- **Purpose:** close a centrifuge's bowl, lock at the front and rise by itself. 3,000 a year; wiped with 70% ethanol.
- **Origin:** rotor axis, y backward, z from the bench.
- **Housing:** its edge climbs from z = 91 in front to 112.5 behind, about 248 mm wide, front at y = -137. A step stands 3.5 mm inside its outer face.
- **Hinge:** 5 mm pin at y = 126, z = 106, in a notch 88.6 mm wide with a 38 mm knuckle in its middle. At 88 degrees the lid meets a flat back 14 mm from the pin's axis.
- **Springs:** 1.3 mm legs at x = -1.3 and 14.5, y = 129.75, up to z = 125. Together they give about 420 N mm when shut.
- **Latch:** a 2 mm striker at y = -122, held by a screwed keeper whose top is at z = 103. A 50 N tug at the front edge loads it with 53 N.
- **Inlays:** a 2 mm window over the axis, under a surround; a cover over the hinge. Surround and cover are 1.5 mm thick and flush.
- **Plates** sweep radius 95 up to z = 119.5.

The springs have 420 N mm, so weight decides. Moulded in ABS, the complete lid is estimated at 274 g with its centre 116 mm before the pin: 0.274 x 9.81 x 116 = 312 N mm. It should rise, which hinge friction must still confirm.

The shell is a dome, 2.5 mm thick at the rim and 3.5 mm at the crown, where the surround's recess takes 1.5 mm. A ledge under that recess carries the window. The rim laps the housing's step with a 1 mm gap. It stays 0.8 mm off the edge except at two small lands in front, which stop it when it is pressed shut.

Two lugs, 4.2 mm thick, take the pin at the ends of the notch; side cores form their holes. The stop face lies 14 mm above the pin, backed by a beam and four ribs because the opening lid lands there. Two 3 mm holes in it take the springs' legs.

Four bosses joined by a rib spread the latch's 53 N. The striker's head sits in a socket between them.

The model, in CadQuery:

```python
"""Lid."""

import cadquery as cq
from math import radians, tan

RIBS = [
    (0, -186, 0, -137, 93, 23, 0.42), (32, -184, 30, -136, 93, 23, 0.41),
    (63, -175, 58, -131.5, 93, 22, 0.39), (85, -155, 79, -113, 93, 21, 0.41),
    (103.5, -117, 96, -83, 94, 19, 0.45), (119, -73, 110.5, -52, 98, 17, 0.47),
    (129, -28, 120.5, -19, 103, 16, 0.47), (131.5, 13, 124, 15, 107, 16, 0.48),
    (127.5, 50, 123, 49, 110, 18, 0.52), (120.5, 83, 117, 82, 111, 23, 0.59),
    (105, 115, 102, 113, 111, 30, 0.69), (78, 138, 76, 135, 111, 36, 0.8),
    (41, 145.5, 40, 142, 111, 39, 0.86), (0, 147, 0, 143, 111, 40, 0.88)]
UNDERSIDE, CROWN, CROWN_SLOPE, BELLY = 15, 156.5, 3.5, 3
WALL, DRAFT = 2.5, 1
SEAM = [(-110, 91), (-84, 92.5), (-52, 98), (-19, 104.5), (15, 109), (49, 111.5), (82, 112.5)]  # y, z
SEAM_GAP = 0.8
HINGE_Y = 126
HINGE_Z = 106
STOP_REACH = 14
PIN_HOLE = 5.2
PIN_HALF = 65.5
BLOCK_HALF, BLOCK_Y, BLOCK_Z, LUG_T, LUG_R = 44, 118.5, HINGE_Z + STOP_REACH, 4.2, 6.5
COIL_R = 3.75
COIL_WIRE = 1.3
COIL_TURNS = 10
COIL_PITCH = 1.35
COIL_X, LEG_Y, COIL_RUN = (-14.8, 1), HINGE_Y + COIL_R, COIL_TURNS * COIL_PITCH
LID_WALL, INLAY, INLAY_GAP, LAND_X = 3.5, 1.5, 0.3, 30
SURROUND = [(17, -39), (33, 6), (18, 36), (-18, 36), (-33, 6), (-17, -39)]
SIGHT = [(9, -11.5), (10, 9.5), (-10, 9.5), (-9, -11.5)]
PANE = [(13, -16), (14, 14), (-14, 14), (-13, -16)]
COVER = [(54, 96), (62, 160), (-62, 160), (-54, 96)]
BRACE_Y, BRACE_TOP = 135, 132
LID_BOSSES = [(69, -97, 100.5), (98, 85, 128)]
KEEPER_Z, KEEPER_T = 99.5, 3.5
KEEPER_SCREWS = [(-30, -109), (-11, -115), (11, -115), (30, -109)]
LOCK_Y = -122
STRIKER_T = 2


def both(points):
    """A right half, and its mirror image after it."""
    return [*points, *[(-p[0], *p[1:]) for p in points[::-1] if p[0]]]


def form(inset):
    """The solid from which housing and lid are cut, inset from their outer face."""
    ribs, top = [], cq.Plane(cq.Location((0, 0, CROWN), (CROWN_SLOPE, 0, 0)))
    for side, rows in ((1, RIBS), (-1, RIBS[-2:0:-1])):
        for fx, fy, x, y, z, rise, reach in rows:
            foot, waist = cq.Vector(side * fx, fy, UNDERSIDE), cq.Vector(side * x, y, z)
            lean = cq.Vector(side * (fx - x), fy - y, 0)
            belly = (foot + waist) * 0.5 + lean * min(BELLY / lean.Length, 0.2)
            shoulder = waist + (waist - belly) * (rise / (z - belly.z))
            crown = [top.toWorldCoords((side * x * k, y * k)) for k in (reach, 0.04)]
            ribs.append(cq.Wire.assembleEdges([
                cq.Edge.makeBezier([foot, belly, waist]),
                cq.Edge.makeBezier([waist, shoulder, *crown])]))
    rings, count = [], len(ribs)
    for step in range(19):
        spots, points = [rib.positionAt(step / 18) for rib in ribs], []
        for k, rib in enumerate(ribs):
            out = (spots[(k + 1) % count] - spots[k - 1]).cross(rib.tangentAt(step / 18)).normalized()
            if step == 0:
                out = cq.Vector(out.x, out.y, 0) * (1 / (1 - out.z ** 2))
            points.append(spots[k] - out * inset)
        nose = (points[1] - points[-1]) * 0.5
        ring = cq.Edge.makeSpline(
            [*points, points[0]], tangents=[nose, nose], parameters=list(range(count + 1)), scale=False)
        rings.append(cq.Wire.assembleEdges([ring]))
    return cq.Workplane(obj=cq.Solid.makeLoft(rings))


def turned(*profile):
    return cq.Workplane("XZ").polyline(profile).close().revolve(360, (0, 0, 0), (0, 1, 0))


def across(profile, half=180):
    """A side view, run through the whole width."""
    return cq.Workplane("YZ").polyline(profile).close().extrude(half, both=True)


def frustum(one, other):
    """The solid between two level rectangles, each x0, x1, y0, y1, z."""
    front, side = [
        cq.Workplane(view)
        .polyline([(one[k], one[4]), (one[k + 1], one[4]), (other[k + 1], other[4]), (other[k], other[4])])
        .close()
        .extrude(250, both=True)
        for view, k in (("XZ", 0), ("YZ", 2))]
    return front.intersect(side)


def block(x0, x1, y0, y1, z0, z1, taper=DRAFT):
    """A drafted block that narrows from z0 toward z1."""
    (x0, x1), less = sorted((x0, x1)), abs(z1 - z0) * tan(radians(taper))
    return frustum((x0, x1, y0, y1, z0), (x0 + less, x1 - less, y0 + less, y1 - less, z1))


def under_seam(drop):
    line = [(y, z - drop) for y, z in SEAM]
    return (
        cq.Workplane("YZ")
        .spline(line, tangents=[(1, 0), (1, 0)])
        .lineTo(220, line[-1][1])
        .lineTo(220, 0)
        .lineTo(-220, 0)
        .lineTo(-220, line[0][1])
        .close()
        .extrude(180, both=True)
    )


def prism(corners, radius, less=0.0, floor=BLOCK_Z + WALL):
    """The outline of something let into the lid, seen from above."""
    plan = cq.Workplane("XY", origin=(0, 0, floor + less)).polyline(corners).close()
    if less:
        plan = plan.offset2D(-less, "intersection")
    return plan.extrude(80).edges("|Z").fillet(radius - less)


def under_lid():
    """What is cut from the form to leave the lid's rim."""
    lands = (  # two lands, on which it shuts
        cq.Workplane("XY", origin=(0, 0, SEAM[0][1]))
        .pushPoints([(x, -135) for x in (-LAND_X, LAND_X)])
        .rect(5, 20)
        .extrude(3)
    )
    return (
        under_seam(-SEAM_GAP)
        .cut(lands)
        .union(across([(HINGE_Y - 6, HINGE_Z), (HINGE_Y + 84, HINGE_Z), (HINGE_Y + 84, HINGE_Z + 90)]))  # clears the back when open
        .cut(block(-BLOCK_HALF, BLOCK_HALF, BLOCK_Y, 230, BLOCK_Z, 200, -DRAFT))
    )


def striker_head(play=0.0):
    """Side view of the striker's head, which lies on the keeper."""
    seat = KEEPER_Z + KEEPER_T
    return [(LOCK_Y + 12.5 + play, seat), (LOCK_Y + 12.5 + play, seat + 6 + play), (LOCK_Y + 7.5, seat + 6 + play), (LOCK_Y - play, seat)]


seat = KEEPER_Z + KEEPER_T
lid_inside, inlay_back, inlay_floor = form(LID_WALL), form(LID_WALL + INLAY), form(INLAY)

# the crown is thicker than the rim
crown = (
    cq.Workplane("XY", origin=(0, 0, 80))
    .spline([(0.92 * x, 0.92 * y) for x, y in both([r[2:4] for r in RIBS])], periodic=True, makeWire=True)
    .extrude(100)
)
room = (
    form(WALL)
    .cut(crown.cut(lid_inside))
    .cut(prism(COVER, 5, -2, BLOCK_Z + 2 * WALL).cut(inlay_back))  # full wall under the cover
    .cut(prism(PANE, 4).cut(inlay_back))  # frame on which the window lies
    .cut(block(-BLOCK_HALF, BLOCK_HALF, BLOCK_Y, 230, BLOCK_Z, 200, -DRAFT))
)
for x, y, z in both(LID_BOSSES):
    boss = turned((1.9, 0), (3.5, 0), (3.9, 22), (0, 22), (0, 6), (1.8, 6))
    room = room.cut(boss.translate((x, y, z)))
    room = room.cut(block(x * 1.03, x * 1.2, y - 0.7, y + 0.7, z + 1, z + 20, -0.5))
for x, y in KEEPER_SCREWS:
    room = room.cut(turned((0, 0), (2.5, 0), (2.8, 16), (0, 16)).translate((x, y, seat)))

# rib from boss to boss
line = [(-38, -109), *KEEPER_SCREWS, (38, -109)]
rib = (
    cq.Workplane("XY", origin=(0, 0, seat + 3))
    .polyline([*[(x, y - 0.7) for x, y in line], *[(x, y + 0.7) for x, y in line[::-1]]])
    .close()
)
rib_foot = rib.val()
rib_root = rib.offset2D(14 * tan(radians(0.5)), "intersection").translate((0, 0, 14)).val()
room = room.cut(cq.Workplane(obj=cq.Solid.makeLoft([rib_foot, rib_root])))
room = room.cut(block(-2.8, 2.8, LOCK_Y - 5.5, LOCK_Y + 14.3, seat, seat + 16, -DRAFT))  # striker's socket

lid = form(0).cut(under_lid()).cut(room)
for outline in (SURROUND, COVER):
    lid = lid.cut(prism(outline, 5).cut(inlay_floor))
lid = lid.cut(prism(PANE, 4, INLAY).cut(lid_inside))
lid = lid.cut(prism(SIGHT, 0.8, -INLAY_GAP))

hollow = block(WALL - BLOCK_HALF, BLOCK_HALF - WALL, BLOCK_Y + WALL, 160, BLOCK_Z + WALL, 170, -DRAFT)
brace = block(-BLOCK_HALF, BLOCK_HALF, BRACE_Y, 170, BLOCK_Z, BRACE_TOP)  # beam and ribs behind the stop
lid = lid.cut(hollow.cut(brace))
for x in (-27, -9, 9, 27):
    lid = lid.union(block(x - 0.9, x + 0.9, BLOCK_Y + 1.5, BRACE_Y + 1, BLOCK_Z + 2, BRACE_TOP))
for side in (-1, 1):
    lug = block(side * BLOCK_HALF, side * (BLOCK_HALF - LUG_T), HINGE_Y - LUG_R, HINGE_Y + LUG_R, BLOCK_Z, HINGE_Z - LUG_R, 0.6)
    lid = lid.union(lug.faces("<Z").edges("|X").fillet(LUG_R - 0.5))

pin = cq.Workplane("YZ", origin=(0, HINGE_Y, HINGE_Z)).circle(PIN_HOLE / 2).extrude(PIN_HALF, both=True)
legs = (  # for the springs' legs
    cq.Workplane("XY", origin=(0, 0, BLOCK_Z))
    .pushPoints([(x + COIL_RUN, LEG_Y + COIL_WIRE / 2 - 1.5) for x in COIL_X])
    .circle(1.5)
    .extrude(WALL)
)
screws = cq.Workplane("XY", origin=(0, 0, seat)).pushPoints(KEEPER_SCREWS).circle(0.85).extrude(7.7)
striker = across(striker_head(0.1), STRIKER_T / 2 + 0.15)
lid = lid.cut(pin).cut(legs).cut(screws).cut(striker)

result = lid
```
